We need the body between a robot's last joint and its tool flange. Measure from the plane of the joint's radial threads, toward the tool. The joint ends in an 84 mm pilot with its shoulder at -6 mm. Round it are eight places, 45 degrees apart: seven M3 threads, and a 4 mm dowel standing out 3.2 mm. The flange seats at 66.4 mm, with a 76 mm spigot 4 mm long, eight M3 screws and a 3 mm dowel on an 86 mm circle, and a 1.5 mm O-ring. A sleeve of 96.2 mm bore covers the outside up to 19.5 mm, held by four M2 screws at 14 mm, two to each socket, 5 degrees either side of it. Two M10x1 sockets enter at 51 mm, on opposite sides. Midway between them a handle's saddle, curved to 96 mm, takes two M4 screws at 52.5 mm, 8 mm either side of centre, and a 4.5 mm lead hole at 47 mm. Round the saddle, a 1 mm foam frame, squeezed to 0.7 mm, seals the handle's shell on the 96 mm curve. Seen from the tool, the joint's dowel lies 112.5 degrees anticlockwise from the saddle. The flange's dowel lies opposite the saddle, midway between two of its evenly spaced screws. Loads: 36 N m of twist, a 7 kg payload on the flange, and 200 N acting 26 mm outside the 96 mm curve. Splashes; 1,000 yearly.

Almost everything here is round, so the part is turned from 6061 tube, then slotted and drilled in a jig. It is polished, so that it wipes clean.

The 84 mm bore and 96 mm outside leave a 6 mm wall, which gives the handle's M4 screws one and a half diameters of thread. Over the last 8 mm the bore narrows to 76 mm. That makes an end face 10 mm wide, with room for the M3 threads, the dowel and the O-ring. A cone leads into it, so there is no sharp inner step. The O-ring lies in a 1.2 mm groove at the bore's edge and is squeezed by 20% against the flange's spigot.

Seven countersunk M3 screws clamp the ring on the joint, and by estimate hold 80 N m against 36. Along the axis the same grip is 1.9 kN, against the payload's 69 N. The joint's dowel enters an open slot 4.03 mm wide, so the ring slides straight on and only the angle is set there. The outside has no decorative line at the sockets' height. One only 0.3 mm deep would pass under both sides of the handle's foam frame and open the 0.7 mm gap there to the foam's full 1 mm. That would leave no squeeze, and splashes could creep in. On the plain curve the foam keeps its 0.3 mm of squeeze all round.

The part in build123d (millimetres):

```python
"""Tool ring."""

import math
from collections import namedtuple
from build123d import *


J7_SEAM, FLANGE_REACH = 54, 139  # beyond J6
BAND_W = 12
RUNNING_GAP = 0.6
FACE = -BAND_W / 2 - RUNNING_GAP  # where the arm's last casting ends, from the plane of the radial threads
LEAD_IN = 0.4
Drive = namedtuple("Drive", "out_r m bolts per_gap pin")  # a joint's end: its pilot's radius, its screws' thread, the bolts in its rim, the radial places between two of them, its dowel
SIZE_14 = Drive(out_r=42, m=3, bolts=8, per_gap=1, pin=4)
NECK_SLOT_PLAY = 0.03
TOOL_R = 48
TOOL_LEDGE_R = 38
TOOL_SCREW_R = 43
FLANGE_Z = FLANGE_REACH - J7_SEAM + FACE
FLANGE_PILOT_H = 7
FLANGE_PLATE_T = 5
TOOL_END = FLANGE_Z - FLANGE_PILOT_H - FLANGE_PLATE_T
TOOL_SOCKET_Z, HANDLE_Z, COLLAR_SCREW_Z = 51, 47, 14
TOOL_SOCKET_M, TOOL_SOCKET_L, KEY_LEAD_HOLE = 10, 11, 4.5
BRACKET_SCREW = (8, 5.5)
FLANGE_GROOVE = (1.2, 2.1)
METRIC = {2: (0.4, 2.4, 3.8, 1.5), 2.5: (0.45, 2.9, 4.5, 2), 3: (0.5, 3.4, 5.5, 2.5), 4: (0.7, 4.5, 7, 3), 5: (0.8, 5.5, 8.5, 4), 6: (1, 6.6, 10, 5), 8: (1.25, 9, 13, 6), 10: (1, 11, 16, 8)}  # M10 has the fine pitch
SUNK_HEAD, SUNK_BELOW = 2.24, 0.2  # ISO 10642
Notch = namedtuple("Notch", "turn floor mouth width corner")  # open outward, along the radius at that angle
Bore = namedtuple("Bore", "at along d depth tap tap_depth sink ream", defaults=(0, 0, 0, False))
UP, DOWN = Vector(0, 0, 1), Vector(0, 0, -1)


def polar(r, angle, z=0):
    return Vector(r * math.cos(math.radians(angle)), r * math.sin(math.radians(angle)), z)


def circle_of(r, count, z, start=0):
    return [polar(r, start + 360 * k / count, z) for k in range(count)]


def inward(at):
    return Vector(-at.X, -at.Y, 0).normalized()


def tapped(at, along, m, length):
    """A thread of that length, drilled two pitches deeper."""
    return Bore(at, along, round(m - METRIC[m][0], 2 if m < 3 else 1), length + 2 * METRIC[m][0], m, length)


def sunk(at, along, m, length):
    return Bore(at, along, METRIC[m][1], length, sink=SUNK_HEAD * m + 2 * SUNK_BELOW)


def reamed(at, along, d, length):
    return Bore(at, along, d, length, ream=True)


def chamfered(corners):
    """A closed outline of corners (r, z) or (r, z, chamfer), with the chamfers put in."""
    points = []
    for before, corner, after in zip(corners[-1:] + corners, corners, corners[1:] + corners[:1]):
        steps = [(other, corner[2] / math.dist(corner[:2], other[:2])) for other in (before, after)] if len(corner) > 2 else [(corner, 0)]
        points += [(corner[0] + (other[0] - corner[0]) * t, corner[1] + (other[1] - corner[1]) * t) for other, t in steps]
    return points


def half_section(corners):
    """The sketch that is revolved about Z."""
    return Face(Wire.make_polygon([(r, 0, z) for r, z in chamfered(corners)]))


def drilled(holes):
    """What the drills, taps and countersinks take away."""
    cutters = []
    for h in holes:
        r = h.d / 2
        mouth = [(h.sink / 2 + 0.3, -0.3), (r, h.sink / 2 - r)] if h.sink else [(h.tap / 2, -0.3), (h.tap / 2, h.tap_depth), (r, h.tap_depth)] if h.tap else [(r, -0.3)]
        section = half_section([(0, -0.3), *mouth, (r, h.depth), (0, h.depth + 0.6 * r)])
        cutters.append(Plane(h.at, z_dir=h.along) * Rot(0, 0, 37) * Solid.revolve(section, 360, Axis.Z))
    return cutters


def notch_outline(n, z):
    face = Face(Wire.make_polygon([(x, side * n.width / 2, z) for x, side in ((n.floor, -1), (n.mouth + n.corner + 1, -1), (n.mouth + n.corner + 1, 1), (n.floor, 1))]))
    return (face.fillet_2d(n.corner, face.vertices()) if n.corner else face).rotate(Axis.Z, n.turn)


IN_THROAT, NECK_PIN_TURN = {"J2": (60, 120), "J4": (90, 135)}, 108  # the angles where other joints leave screws out; the angle near which the dowel lies


def neck_turns(d):
    """The angles of the joint's radial screws and its dowel; the first is the dowel's."""
    turns = [360 / d.bolts * (k + (step + 1) / (d.per_gap + 1)) for k in range(d.bolts) for step in range(d.per_gap)]
    first = turns.index(min(turns, key=lambda turn: abs(turn - NECK_PIN_TURN)))
    return turns[first:] + turns[:first]


def neck_screws(d, r, joint=None):
    """Seven radial M3 screws clamp this ring on the joint's pilot with 2.2 kN each. Less what closes the pilot's play, and at a friction of 0.2,
    they hold 80 N m without slip."""
    low, high = IN_THROAT.get(joint, (0, 0))
    return [polar(r, turn) for turn in neck_turns(d)[1:] if not low < turn < high]


def neck_slot(d, r):
    """The slot and its depth. The joint's pilot centres this ring, its shoulder stops it, and the slot only sets the angle."""
    return Notch(neck_turns(d)[0], d.out_r - d.pin, r, d.pin + NECK_SLOT_PLAY, 0), BAND_W / 2 + d.pin / 2 + 0.5


OUTWARD = Vector(1, 0, 0)


def collar_screws(r):
    return [polar(r, angle, COLLAR_SCREW_Z) for angle in (85, 95, 265, 275)]


def tool_ring_section():
    """The outside stays plain, since a line round it would let splashes pass under the handle's foam frame."""
    bore, ledge, (wide, deep) = SIZE_14.out_r, TOOL_END - 8, FLANGE_GROOVE
    return [(TOOL_LEDGE_R, ledge), (bore, ledge - 6), (bore, -BAND_W / 2, LEAD_IN), (TOOL_R, -BAND_W / 2, LEAD_IN), (TOOL_R, TOOL_END, 0.3),
            (TOOL_LEDGE_R + wide, TOOL_END, 0.3), (TOOL_LEDGE_R + wide, TOOL_END - deep), (TOOL_LEDGE_R, TOOL_END - deep, 0.3)]


def flange_screws(z):
    return circle_of(TOOL_SCREW_R, 8, z, 22.5)


def flange_dowel():
    return polar(TOOL_SCREW_R, 180, TOOL_END)


def bracket_screws(x):
    return [Vector(x, side * BRACKET_SCREW[0], HANDLE_Z + BRACKET_SCREW[1]) for side in (-1, 1)]


def tool_sockets():
    return circle_of(TOOL_R, 2, TOOL_SOCKET_Z, 90)


def tool_ring_holes():
    return [*(sunk(at, inward(at), SIZE_14.m, 7) for at in neck_screws(SIZE_14, TOOL_R)), *(tapped(at, inward(at), 2, 7) for at in collar_screws(TOOL_R)), *(tapped(at, DOWN, 3, 7.3) for at in flange_screws(TOOL_END)),
            *(tapped(at, inward(at), TOOL_SOCKET_M, TOOL_SOCKET_L + 1) for at in tool_sockets()), *(tapped(at, -OUTWARD, 4, 10) for at in bracket_screws(math.sqrt(TOOL_R ** 2 - BRACKET_SCREW[0] ** 2) + 0.4)), Bore(Vector(TOOL_R, 0, HANDLE_Z), -OUTWARD, KEY_LEAD_HOLE, 8),
            reamed(flange_dowel(), DOWN, 3, 6.1)]


slot, depth = neck_slot(SIZE_14, TOOL_R)
with BuildPart() as ring:
    revolve(half_section(tool_ring_section()), Axis.Z)
    extrude(notch_outline(slot, -BAND_W / 2), amount=depth, dir=UP, mode=Mode.SUBTRACT)
    add(drilled(tool_ring_holes()), mode=Mode.SUBTRACT)

result = ring.part
```
